- Landing foot and bumper under a motor, at the end of a quadcopter's arm. 800 a year of this hand.
- Datum: the motor's axis on the arm's underside; sizes are outboard, then across.
- Arm: 6 mm thick, head outline (−12, −6.2), (−7, −10.2), (7.6, −10.2), (14, 3.4), (8, 10.2), (−7, 10.2), (−12, 6.2), corners rounded 1.5 mm. The arm continues inboard.
- Four M3 × 10 button-head screws at (±5.66, ±5.66) come from below into the motor. Heads are 5.7 mm wide. Each needs 3 mm of thread in the motor, which must sit hard on the arm.
- A key must reach the motor's axis from below.
- The body's lowest screw heads hang 5 mm below the datum.
- Landing load: 216 N on one foot, on gravel or concrete.

TPU takes blows and scraping without cracking, and 800 a year pay for a small mould. The foot is a cup round the arm's head, open inboard, with side walls of about 1.3 to 1.5 mm.

Soft plastic under every screw would let the motor work loose. So only two opposite screws hold the foot, through a 1 mm floor: 10 − 6 − 1 leaves 3 mm of thread. The other two heads pass through the foot and bear on the arm itself. A 6 mm hole on the axis admits the key.

The sole is 8 mm below the arm, 3 mm lower than the lowest screw heads. It lies outboard and to one side, with about 70 mm² of contact, or 3.1 MPa in the hard landing. The outer end rises 2 mm above the arm's top to guard its edge.

Walls have 1.5 degrees of draft. The pocket's mouth leans 4 degrees more, where the mould's halves shut on each other. The toe is solid. Nothing in the brief asks for a window in it, which would be a blind recess about 4 mm deep across the mould's pull. Two halves can't release that, and it would leave only 1.8 mm of sole beneath it. The solid toe is about 8 mm thick, so it cools slowly and may sink a little, which a bumper can bear.

The model, in CadQuery:

```python
"""Foot left. For the front left arm and the rear right one.

Z = 0 is the sole, 8 mm below the arm's underside. The right foot is drawn first, then mirrored.
"""

import math
import cadquery as cq

BOTTOM_T = 3
BOTTOM_Z = 5
ARM_Z = BOTTOM_Z + BOTTOM_T
CORNERS = {"front left": (1, -1), "front right": (-1, -1), "rear right": (-1, 1), "rear left": (1, 1)}
M3_CLEAR = 3.2
ARM_HEAD = [(-12, 6.2), (-7, 10.2), (7.6, 10.2), (14, -3.4), (8, -10.2), (-7, -10.2), (-12, -6.2)]
MOTOR_PCD = 16  # 16 x 16 motor pattern: four M3, opposite holes 16 apart
FOOT_H, FOOT_RIM_Z, INSTEP_Z, FOOT_SEAT_Z = 16, 13.6, 4.2, 7
FOOT_WAIST = [(-10.5, 8.9), (-7.4, 11.4), (7, 11.4), (14.2, 8.4), (18.4, -1.4), (9, -11.4), (-7.4, -11.4), (-10.5, -8.9)]
FOOT_CROWN = [(-10.9, 9.7), (-7.8, 12.1), (7.4, 12.1), (19, 8.2), (21.4, 0.8), (9.4, -12.1), (-7.8, -12.1), (-10.9, -9.7)]
SKID_SOLE = [(1.3, 7.8), (7, 8), (12.4, 7.8), (17.4, -1), (7.5, -1.6)]
SKID_TOP = [(-0.5, FOOT_WAIST[2][1]), *FOOT_WAIST[2:5], (6.3, -2)]
FOOT_RIM = [(-12, FOOT_RIM_Z), (7.5, FOOT_RIM_Z), (12, FOOT_H), (12, FOOT_H + 1), (-12, FOOT_H + 1)]
FOOT_HEAD_BORE, FOOT_EYE_D, FOOT_PLAY = 6.2, 6, 0.1
DRAFT = 1.5
MOUTH_LEAN = 4  # the pocket's mouth leans toward the root, where the mould's halves shut on each other

MOTOR_SCREWS = [(sx * MOTOR_PCD / math.sqrt(8), sy * MOTOR_PCD / math.sqrt(8)) for sx, sy in CORNERS.values()]


def foot_pocket():
    """The arm's head with its draft, open and flared toward the root."""
    depth = FOOT_H + 1 - ARM_Z
    sections = []
    for rise in (0, depth):
        draft, flare = (rise * math.tan(math.radians(angle)) for angle in (DRAFT, MOUTH_LEAN))
        section = (
            cq.Workplane("XY", origin=(0, 0, ARM_Z + rise))
            .polyline([(u - flare if u < 0 else u, v) for u, v in ARM_HEAD])
            .close()
            .offset2D(FOOT_PLAY + draft, "intersection")
        )
        sections.append(section.val())
    return cq.Workplane(obj=cq.Solid.makeLoft(sections, True))


def drafted_bores(centres, diameter, seat):
    """Bores from the sole up to their seat, where they have the given diameter."""
    sole_radius = diameter / 2 + seat * math.tan(math.radians(DRAFT))
    bore = cq.Solid.makeCone(sole_radius, diameter / 2, seat)
    return cq.Workplane("XY").pushPoints(centres).eachpoint(lambda loc: bore.moved(loc))


def make_foot_right():
    """For the front right arm and the rear left one. Two opposite motor screws hold it; the heads of the other two pass it and clamp the motor hard on the arm."""
    held, passed = MOTOR_SCREWS[1::2], MOTOR_SCREWS[0::2]
    body = (
        cq.Workplane("XY", origin=(0, 0, INSTEP_Z))
        .polyline(FOOT_WAIST).close()
        .workplane(offset=FOOT_H - INSTEP_Z)
        .polyline(FOOT_CROWN).close()
        .loft(ruled=True)
    )
    skid = (
        cq.Workplane("XY")
        .polyline(SKID_SOLE).close()
        .workplane(offset=INSTEP_Z)
        .polyline(SKID_TOP).close()
        .loft(ruled=True)
    )
    rim = cq.Workplane("XZ").polyline(FOOT_RIM).close().extrude(15, both=True)
    foot = body.union(skid).cut(rim).cut(foot_pocket())
    for screws, seat in ((held, FOOT_SEAT_Z), (passed, ARM_Z)):
        foot = foot.cut(drafted_bores(screws, FOOT_HEAD_BORE, seat))
    foot = foot.cut(drafted_bores([(0, 0)], FOOT_EYE_D, ARM_Z))
    return foot.cut(cq.Workplane("XY").pushPoints(held).circle(M3_CLEAR / 2).extrude(FOOT_H))


result = make_foot_right().mirror("XZ")
```
